- Cross member of an open drawer frame, needed at its front and its back.
- Datums: the frame's outer end face, the lower edge of the drawer front, and the centre plane.
- Side members: inner faces 172.5 mm either side of centre. Their ledges have undersides 6 mm up, reach inwards to 158 mm from centre, and begin 4.75 mm from the end face.
- At the front it lies against a plate 2.5 mm thick and 27 mm high in the middle. Nothing may show above that.
- A case 230 mm deep stands between the two members, 236 mm apart over their outer faces, with its underside 7.5 mm up.
- Worst load: a 150 N pull at mid-front while only the left end is held.
- It lives in damp vans; 20,000 a year.

The load is sideways bending: 150 N × 172 mm = 26 N·m at the held corner. The 27 × 2.5 mm plate alone would see about 920 MPa. An angle with its ledge lying flat is deep in just that direction. With a 20 mm ledge and 1.5 mm sheet its section modulus is about 157 mm³, which gives about 165 MPa. I use S355 for margin at the welded corner, where the stress gathers.

The web reaches from 4.5 to 27 mm, level with the plate's middle. The ledge's top is 6 mm up, so it laps under the side members' ledges and stays 1.5 mm below the case.

The length of 343 mm leaves 1 mm to each side member, so the welding jig sets the frame's width. With no holes and one bend, the piece is cropped from slit coil without scrap between blanks, and turned round it is the rear member too.

The model, in FreeCAD:

```python
"""Front rail. Its web's outer face lies on y = 0. It stiffens the front plate from behind; turned round, the same angle is the rear rail."""

import FreeCAD as App
import Part
from FreeCAD import Vector

WIDTH = 416
SIDE = WIDTH / 2
STILE = 33
WAIST_H = 27
FRAME_T = 1.5
FRAME_BEND = 1.5 * FRAME_T
FRAME_X = SIDE - STILE - 1
LEDGE_Z = 6
CROSS_LEDGE_W = 20
CORNER_GAP = 1  # between the webs at a corner, so that the jig sets the width


def edges_at(shape, point):
    """The edges whose middle lies at the point."""
    return [e for e in shape.Edges if e.CenterOfMass.distanceToPoint(point) < 1e-4]


under = LEDGE_Z - FRAME_T  # its ledge laps under those of the side rails
half = FRAME_X - FRAME_T - CORNER_GAP
profile = Part.makePolygon(
    [
        Vector(-half, 0, WAIST_H),
        Vector(-half, 0, under),
        Vector(-half, CROSS_LEDGE_W, under),
        Vector(-half, CROSS_LEDGE_W, LEDGE_Z),
        Vector(-half, FRAME_T, LEDGE_Z),
        Vector(-half, FRAME_T, WAIST_H),
        Vector(-half, 0, WAIST_H),
    ]
)
rail = Part.Face(profile).extrude(Vector(2 * half, 0, 0))
rail = rail.makeFillet(FRAME_BEND + FRAME_T, edges_at(rail, Vector(0, 0, under)))
rail = rail.makeFillet(FRAME_BEND, edges_at(rail, Vector(0, FRAME_T, LEDGE_Z)))

result = rail
Part.show(result)
```
